A service hatch on the back of an indoor robot, under 0.25 kg with its fan, is held by four M4 x 12 screws, and each needs a thread that survives repeated opening. Design the piece that gives one screw its thread behind the 3 mm ABS back cover; the hatch itself is another 3 mm. Measured from the screw's axis, the hatch opening's edge lies 22 mm away along the robot's height, and a frame upright 18 mm away to the side. The cover's inside is flat here, and no fixing may show outside. 800 a year.

The cover is ABS, so a block of ABS bonds to it with ordinary solvent or adhesive and shows nothing outside. Sawn from 20 mm square bar, it offers about 380 mm² of bond, ample for a quarter of a light hatch. Its half width of 10 mm leaves 8 mm to the upright and 12 mm to the opening.

Plastic threads wear, so a brass M4 insert, 6 mm long, is melted into a 5 mm hole at the bonded end. The screw passes 6 mm of hatch and cover and fills the insert with its last 6 mm. The block is 15 mm long and drilled right through: there is no depth to control, and a longer screw won't bottom. Saw and drill jig are the only tools.

The part in build123d (millimetres):

```python
"""Hatch block."""

from build123d import *

BLOCK = 20
BLOCK_SHORT = 15
INSERT_HOLE = (5, 11)
DOWN = (Align.CENTER, Align.CENTER, Align.MAX)


def holes(d, points, plane=Plane.XY, depth=None):
    """Cuts round holes in the piece being built: through, or from the plane against its normal."""
    discs = [plane * Pos(*p) * Face(Wire.make_circle(d / 2)) for p in points]
    extrude(discs, amount=-(depth or 2000), both=depth is None, mode=Mode.SUBTRACT)


length = BLOCK_SHORT
d = INSERT_HOLE[0]
depth = None

with BuildPart() as piece:
    Box(BLOCK, BLOCK, length, align=DOWN)
    holes(d, [(0, 0)], depth=depth)

result = piece.part
```
